The barrel holds the focusing lens of a 10 W engraving laser and shields it from smoke.

Datum: the barrel's shoulder, which seats on the laser core's lower face, z up. The core offers an M16 x 1 thread 11 mm deep, then a 15 mm bore to 28 mm. The lens is 10 mm in diameter, 2 mm thick at the edge and 2.5 mm in the middle, flat face down. Its focus lies 53.4 mm below that face and must fall about 28.5 mm below the datum. The beam is at most 5 mm wide.

A protective window, 10 x 1 mm, has its upper face at z = 0.5. An O-ring of 7.5 x 1.5 mm lies under it, pressed by a nozzle with a 9.9 mm neck. The nozzle's M12 x 1 thread reaches 6 mm in from the barrel's lower end, at z = -13.5. Compressed air enters by an M5 fitting at z = -4.5 from one side, and flows round the neck into the nozzle. We build 5,000 a year.

Lens, window and both threads must share one axis, so the barrel is turned from 6061-T6 bar and bored from both ends. It is anodised black.

The lens's flat face belongs at z = 25, since 53.4 - 25 = 28.4 mm puts the focus where it is wanted. Its seat is 10.1 mm wide and 2.5 mm deep, and the barrel ends at 27.5, which leaves 0.5 mm to the core's bore end. An 8 mm bore clears the 5 mm beam and leaves a ledge for both glasses.

The window sits in a 10.1 mm bore from below, so it can be changed without touching the lens. Below the O-ring the bore opens to 11 mm. This leaves a ring 0.55 mm wide round the neck for the air.

The collar is 20 mm in diameter, which gives 4 mm of wall outside the M12 thread. A flat 9 mm from the axis, where at least 3 mm of wall remains, seats the air fitting squarely at its M5 port.

CAD program (build123d, mm):

```python
"""Lens barrel. Its shoulder lies on z = 0. The lens is shut in above the window; the air port looks toward -y, and the laser core is turned, with the barrel tight in it, until the port faces the side from which the air comes."""

from build123d import *

CORE_THREAD = 16
BARREL_D, BARREL_L, BARREL_THREAD, BARREL_BORE, LENS_D, LENS_T = 14, 27.5, (2.5, 8.5), 8, 10, 2.5
COLLAR_D, COLLAR_L, PORT_FLAT, AIR_PORT_Z, AIR_ROOM = 20, 13.5, 9, -4.5, (11, 11.7)
WINDOW_Z = 0.5
NOZZLE_M = 12
NOZZLE_THREAD = (1.5, 6)
DOWN = (Align.CENTER, Align.CENTER, Align.MAX)
Y = Vector(0, 1, 0)
Z = Vector(0, 0, 1)


def at(point, z=Z, x=None):
    """The place at point whose z axis looks along z."""
    return Plane(point, x_dir=x, z_dir=z).location


def profile(points):
    """Half the section of a round piece, from r, z points."""
    with BuildSketch(Plane.XZ) as face:
        with BuildLine():
            Polyline(points, close=True)
        make_face()
    return face.sketch


def bore(d, depth):
    Cylinder(d / 2, depth, align=DOWN, mode=Mode.SUBTRACT)


BARREL_OUTSIDE = [(COLLAR_D / 2 - 0.5, -COLLAR_L), (COLLAR_D / 2, 0.5 - COLLAR_L), (COLLAR_D / 2, 0), (BARREL_D / 2, 0), (BARREL_D / 2, BARREL_THREAD[0]), (CORE_THREAD / 2, BARREL_THREAD[0]),
                  (CORE_THREAD / 2, BARREL_THREAD[1] - 1), (BARREL_D / 2, BARREL_THREAD[1]), (BARREL_D / 2, BARREL_L - 0.5), (BARREL_D / 2 - 0.5, BARREL_L)]
LENS_SEAT, COLLAR_TAP = LENS_D + 0.1, NOZZLE_THREAD[1] + 1

with BuildPart() as barrel:
    revolve(profile([(BARREL_BORE / 2, -COLLAR_L), *BARREL_OUTSIDE, (BARREL_BORE / 2, BARREL_L)]), Axis.Z)
    with Locations((0, 0, BARREL_L)):
        bore(LENS_SEAT, LENS_T)
    with Locations(at((0, 0, -COLLAR_L), -Z)):
        bore(LENS_SEAT, COLLAR_L + WINDOW_Z)
        bore(*AIR_ROOM)
        bore(NOZZLE_M, COLLAR_TAP)
    with Locations((0, -PORT_FLAT, 0)):
        Box(COLLAR_D, 2, COLLAR_L, align=(Align.CENTER, Align.MAX, Align.MAX), mode=Mode.SUBTRACT)
    with Locations(at((0, -PORT_FLAT, AIR_PORT_Z), -Y)):  # M5 port for an air fitting
        bore(5, PORT_FLAT)

result = barrel.part
```
